The cabinet of a foam dispensing machine needs a floor under its tanks, pumps and coolers. Positions in mm: x from the centreline, y from the frame's front.

- It lies on two bearers along y, 60 wide, centred at x -285 and 340, and on a 60 wide cross rail centred at y 915.
- Free area: x ±690, y 60 to 1,770.
- A 60 mm square post rises from the cross rail at (480, 915).
- Six load cells of 200 kg stand on it: x -285 at y 260, 660, 1,170 and 1,570; x 340 at y 460 and 1,370. Each has two M8 screws, 70 apart along y, into nuts in the bearer with 15 mm heads.
- Two coolers of about 25 kg take M8 screws at x -490 and 562, y 735, 845, 985 and 1,095. Nobody can reach below.
- 40 a year.

The heavy loads stand directly over bearers, so the floor only passes them down and can be thin. I use 3 mm S235 sheet, laser-cut flat, welded to the bearers and coated with the cabinet.

The blank is 1,378 x 1,708 mm, which leaves 1 mm to the free area on every side. A 72 mm square cut-out gives the post 6 mm all round, enough for errors of the welded frame.

At the load cells there are twelve 18 mm holes. They clear the 15 mm nut heads, so each cell sits flat on the sheet and its screws pull against the bearer.

The coolers have no bearer under their feet and no access from below. Eight 11 mm holes there take M8 blind rivet nuts. The two inner rows of feet lie 40 mm from the cross rail's edges, which limits the sheet's bending.

The model, in build123d:

```python
"""Floor."""

from build123d import *

UP = (0, 0, 1)
RIGHT = (1, 0, 0)
BACK = (0, 1, 0)
BOTH = (-1, 1)
WIDTH, LENGTH = 1500, 1830
TUBE = 60
DECK_T = 3
INNER_X = 480
POST_Y = (TUBE / 2, LENGTH / 2, LENGTH - TUBE / 2)
SPAN = WIDTH - 2 * TUBE
RIVET_HOLE = 11
TANK_X, TANK_Y = -60, (460, 1370)
CELL_HOLES = 70
CELLS = ((-225, -200), (-225, 200), (400, 0))  # from the tank's axis
PUMP_END = 650
COOLER_Y = (790, 1040)
COOLER_L = 1000
COOLER_HEAD = 50
SHEET_T = 4
COOLER_X = TANK_X + PUMP_END - COOLER_HEAD - SHEET_T - COOLER_L
COOLER_FOOT = (26, 55)


def at(x=0, y=0, z=0, way=UP, turn=0):
    """A place whose z axis points along way, turned about it."""
    return Location(Plane((x, y, z), x_dir=BACK if way[0] else RIGHT, z_dir=way)) * Rot(0, 0, turn)


def on(place, points):
    return [place * Pos(*point) for point in points]


def four(place, across, along):
    return on(place, [(s * across / 2, t * along / 2) for s in BOTH for t in BOTH])


def two(place, across=0, along=0):
    return on(place, [(s * across / 2, s * along / 2) for s in BOTH])


def lower(places, depth):
    return [place * Pos(0, 0, -depth) for place in places]


def mid(size):
    return (-size / 2, size / 2)


def block(x, y, z, mode=Mode.ADD):
    with Locations((min(x), min(y), min(z))):
        Box(abs(x[1] - x[0]), abs(y[1] - y[0]), abs(z[1] - z[0]), align=Align.MIN, mode=mode)


def disc(d, z0, z1, places=(Pos(),), mode=Mode.ADD):
    with Locations(*lower(places, -(z0 + z1) / 2)):
        Cylinder(d / 2, abs(z1 - z0), mode=mode)


def slab(size, r, z0, z1, place=Pos(), mode=Mode.ADD):
    """A rectangle with round corners, extruded."""
    with BuildSketch(Plane(place).offset(z0)) as sketch:
        RectangleRounded(size[0], size[1], r)
    extrude(sketch.sketch, z1 - z0, mode=mode)


def drilled(places, d, depth):
    disc(d, -depth, 0, places, Mode.SUBTRACT)


with BuildPart() as floor:
    block(mid(SPAN - 2), (TUBE + 1, LENGTH - TUBE - 1), (0, DECK_T))
    slab((TUBE + 12, TUBE + 12), 6, 0, DECK_T, at(INNER_X, POST_Y[1]), Mode.SUBTRACT)
    drilled([hole for y in TANK_Y for cell in on(at(TANK_X, y, DECK_T), CELLS) for hole in two(cell, 0, CELL_HOLES)], 18, DECK_T)
    for y in COOLER_Y:
        drilled(four(at(COOLER_X + COOLER_L / 2, y, DECK_T), COOLER_L + 2 * COOLER_FOOT[0], 2 * COOLER_FOOT[1]), RIVET_HOLE, DECK_T)

result = floor.part
```
